- Closes the underside of a small servo and holds its circuit board in place.
- Datum: centre of the underside, z up, x away from the lead.
- Case above: rim at z 3.5 mm, 40.8 x 20.2 outside, 38.8 x 18.2 inside, with screw posts of 2 mm radius in its corners.
- Four 2 mm screws at (±18.3, ±8) clamp it from below. Their heads, 3.8 across and 1.3 high, must not stand below the underside.
- Board: 36 x 15.8 x 0.8, its corners notched 2 x 2.3 to clear the screw posts (6 x 2.3 at the -x, +y corner), lower face at z 2.7, with low surface-mounted parts hanging below it. The case seats it from above at x -8, beyond y ±6.9, and on the centre line from x 15.25 to 16.15.
- Lead seal: inner flange 7.4 wide, centred on the lead end, just inside the wall.
- Dust, no water. 30,000 a year.

The cover is a shallow tray with many small locating features, so I mould it in PA6-GF30 with 1 mm walls.

Open corner notches 1.4 mm deep take the 1.3 mm screw heads. That leaves 2.1 mm of plastic under each head. The floor is at z 1.0, so the board has 1.7 mm for its parts.

Three ribs stand under the case's board seats, so that clamping does not bend the board. At full height all the way to the wall, the end rib would press on the board for 1.85 mm past its seat and push up the free end. So beyond x 16.15 its top steps down to z 2.4, 0.3 mm below the board. Each rib narrows to a 0.3 mm edge that overlaps the board by 0.12 mm and crushes. A 0.8 mm board is commonly ±0.08 mm: an overlap of 0.04 mm would leave the thinnest 0.04 mm loose, while 0.12 mm still holds it by 0.04 mm. The thickest crushes the edge by 0.20 mm.

Ten short tongues rise 0.8 mm into the case with 0.1 mm play a side. The end pairs stand at y ±4.85, which keeps them 0.35 mm clear of the lead seal's flange.

CAD program (CadQuery, mm):

```python
"""Bottom cover."""

import math
import cadquery as cq

CASE_L = 40.8
CASE_W = 20.2
CORNER_R = 1.5
DRAFT = 0.5  # degrees
WALL = 1.0
Z_LOWER_SEAM = 3.5
FLOOR_BEVEL = 0.6
LIP_T, LIP_H, LIP_PLAY = 0.8, 0.8, 0.1  # the tongues' thickness, height and play a side
LEAD_IN, INNER_R = 0.3, 0.3  # at bores and in the inside corners
SCREW_X, SCREW_Y = 36.6, 16
SCREW_CLEAR = 2.2
POST_R = 2.0
NOTCH_H, NOTCH_R = 1.4, 2.1
TONGUE_L, SIDE_TONGUE_PITCH, END_TONGUE_PITCH = 1.6, 13, 9.7
# Gears: module, teeth
MOTOR_PINION, WHEEL_1 = (0.3, 9), (0.3, 42)
PINION_3, OUTPUT_WHEEL = (0.4, 13), (0.4, 37)


def centres(pinion, wheel):
    module, teeth = pinion
    return module * (teeth + wheel[1]) / 2


OUTPUT_X = -11.2
MIDDLE_X = OUTPUT_X + centres(PINION_3, OUTPUT_WHEEL)
MOTOR_X = MIDDLE_X + centres(MOTOR_PINION, WHEEL_1)
MOTOR_D = 17
CRADLE_PLAY = 0.2
BOARD_T = 0.8
CLAMP_X, CLAMP_Y, CLAMP_T, CLAMP_LAND, CLAMP_CRUSH = -8, 6.9, 0.9, 0.3, 0.12  # the crush also holds a board 0.08 too thin
CLAMP_END_X = MOTOR_X + MOTOR_D / 2 + CRADLE_PLAY  # where the end rib starts, under the case's seat
CLAMP_END_L, CLAMP_END_DROP = 1.0, 0.3  # it presses over this length, then runs on so far below the board
BOARD_PLAY = 0.2  # over the bottom cover's corner ledges
Z_BOARD = Z_LOWER_SEAM  # the board's upper face


def room(length, width, z, height, post_r=POST_R, corner_r=WALL / 2):
    """A block that leaves the four screw posts free, its corners beside the posts rounded."""
    side = 2 * (POST_R + post_r)
    posts = (
        cq.Workplane("XY", origin=(0, 0, z))
        .rarray(SCREW_X + 2 * POST_R, SCREW_Y + 2 * POST_R, 2, 2)
        .rect(side, side)
        .extrude(height)
        .edges("|Z")
        .fillet(post_r)
    )
    return (
        cq.Workplane("XY", origin=(0, 0, z))
        .rect(length, width)
        .extrude(height)
        .cut(posts)
        .edges("|Z and (>X or <X or >Y or <Y)")
        .fillet(corner_r)
    )


room_l, room_w = CASE_L - 2 * WALL, CASE_W - 2 * WALL
tongue = LIP_T + LIP_PLAY


def tongues(play, z0, z1):
    """Short tongues along the inside of the walls."""
    sides = (
        cq.Workplane("XY", origin=(0, 0, z0))
        .rarray(SIDE_TONGUE_PITCH, 1, 3, 1)
        .rect(TONGUE_L, room_w - 2 * play)
        .extrude(z1 - z0)
    )
    ends = (
        cq.Workplane("XY", origin=(0, 0, z0))
        .rarray(1, END_TONGUE_PITCH, 1, 2)
        .rect(room_l - 2 * play, TONGUE_L)
        .extrude(z1 - z0)
    )
    middle = (
        cq.Workplane("XY", origin=(0, 0, z0))
        .rect(room_l - 2 * tongue, room_w - 2 * tongue)
        .extrude(z1 - z0)
    )
    return sides.union(ends).cut(middle)


cover = (
    cq.Workplane(cq.Plane(origin=(0, 0, Z_LOWER_SEAM), xDir=(1, 0, 0), normal=(0, 0, -1)))
    .placeSketch(cq.Sketch().rect(CASE_L, CASE_W).vertices().fillet(CORNER_R))
    .extrude(Z_LOWER_SEAM - NOTCH_H, taper=DRAFT)
)

# The floor, with open corner notches for the screw heads
lean = (Z_LOWER_SEAM - NOTCH_H) * math.tan(math.radians(DRAFT))
floor = room(CASE_L - 2 * lean, CASE_W - 2 * lean, 0, NOTCH_H, NOTCH_R, CORNER_R)
cover = cover.union(floor.faces("<Z").edges().chamfer(FLOOR_BEVEL))

# Room for the board's parts, clear of the corner notches
hollow = room(room_l, room_w, WALL, Z_LOWER_SEAM - WALL, NOTCH_R + LIP_T)
cover = cover.cut(hollow.faces("<Z").edges().fillet(INNER_R))
cover = cover.cut(room(room_l, room_w, Z_BOARD - BOARD_T - BOARD_PLAY, Z_LOWER_SEAM))

# Tongues that locate it in the case above
cover = cover.union(tongues(0, WALL, Z_LOWER_SEAM))
cover = cover.union(
    tongues(LIP_PLAY, Z_LOWER_SEAM, Z_LOWER_SEAM + LIP_H)
    .edges(">Z and (>X or <X or >Y or <Y)")
    .chamfer(LEAD_IN)
)

# Three ribs with crush edges press the board onto its seats
top = Z_BOARD - BOARD_T + CLAMP_CRUSH
eaves = top - (CLAMP_T - CLAMP_LAND) / 2
half = [(CLAMP_T / 2, WALL / 2), (CLAMP_T / 2, eaves), (CLAMP_LAND / 2, top)]
for x, y, way, length in (
    (CLAMP_X, CLAMP_Y, (0, 1, 0), room_w / 2 - CLAMP_Y),
    (CLAMP_X, -CLAMP_Y, (0, -1, 0), room_w / 2 - CLAMP_Y),
    (CLAMP_END_X, 0, (1, 0, 0), room_l / 2 - CLAMP_END_X),
):
    across = cq.Vector(0, 0, 1).cross(cq.Vector(*way))
    rib = (
        cq.Workplane(cq.Plane(origin=(x, y, 0), xDir=across, normal=way))
        .polyline(half + [(-u, z) for u, z in half[::-1]])
        .close()
        .extrude(length + WALL / 4)
    )
    cover = cover.union(rib)

# Past its seat the end rib steps down, clear of the board's free end
cover = cover.cut(
    cq.Workplane("XY", origin=(CLAMP_END_X + CLAMP_END_L, 0, Z_BOARD - BOARD_T - CLAMP_END_DROP))
    .box(room_l / 2 - CLAMP_END_X - CLAMP_END_L, 2 * CLAMP_T, Z_LOWER_SEAM, centered=(False, True, False))
)

cover = cover.cut(
    cq.Workplane("XY")
    .rarray(SCREW_X, SCREW_Y, 2, 2)
    .circle(SCREW_CLEAR / 2)
    .extrude(Z_LOWER_SEAM)
)

result = cover
```
